- Sixteen of these share the flow of one pump and jet it into microplate wells at 4.5 mm pitch.
- Wells must agree within 5% at 20 µl.
- Pump flow 3.0 ml/s in all; working pressure 1.5 bar. The 4 mm channel that feeds the tubes loses up to 50 Pa from end to end.
- Each tube is held in a plastic manifold: seat 1.58 mm across, 5 mm deep from the underside, ending at a shoulder with a 0.8 mm feed hole. No glue may touch the liquid.
- Tips stand 21 mm below the manifold's underside and must shed drops cleanly.
- Water, buffers, detergent, 70% ethanol; tips are wiped by hand.
- 6,400 a year.

Equal doses need tubes whose own resistance outweighs everything before them. The bore is therefore 0.4 mm over a length of 26 mm, of which 5 mm sits in the manifold.

Each tube passes 3.0 / 16 = 0.19 ml/s and drops 128µQL/πd⁴ = 0.08 bar, over 150 times the channel's 50 Pa. With a 0.8 mm bore the drop would be about 490 Pa, and the channel alone would shift doses by 10%. With 0.2 mm it would be over 1.2 bar, most of the pressure available.

Flow follows the fourth power of the bore, so 1% on bore is 4% on dose. All sixteen are therefore cut from one draw of 316 capillary tube, which also resists the liquids.

The outside is 1.6 mm, a dry press fit in the 1.58 mm seat. Both ends are ground square and freed of burrs. The last 2 mm taper to 0.8 mm, which leaves a land only 0.2 mm wide for a drop to cling to.

CAD program (CadQuery, mm):

```python
"""Dispense tube, drawn tip up: z = 0 is the end at the seat's shoulder, the manifold's underside lies at z = 5."""

import cadquery as cq

TUBE_D, TUBE_BORE, TUBE_L = 1.6, 0.4, 26  # capillaries; 3.0 ml/s through all sixteen gives jets of 1.5 m/s
TUBE_TIP = [(TUBE_D / 2, TUBE_L - 2), (0.4, TUBE_L)]  # a narrow land sheds the drop


def turned(*points):
    """A round body from its (radius, z) outline."""
    return cq.Workplane("XZ").polyline(points).close().revolve(360, (0, 0, 0), (0, 1, 0))


result = turned((TUBE_BORE / 2, 0), (TUBE_D / 2, 0), *TUBE_TIP, (TUBE_BORE / 2, TUBE_L))
```
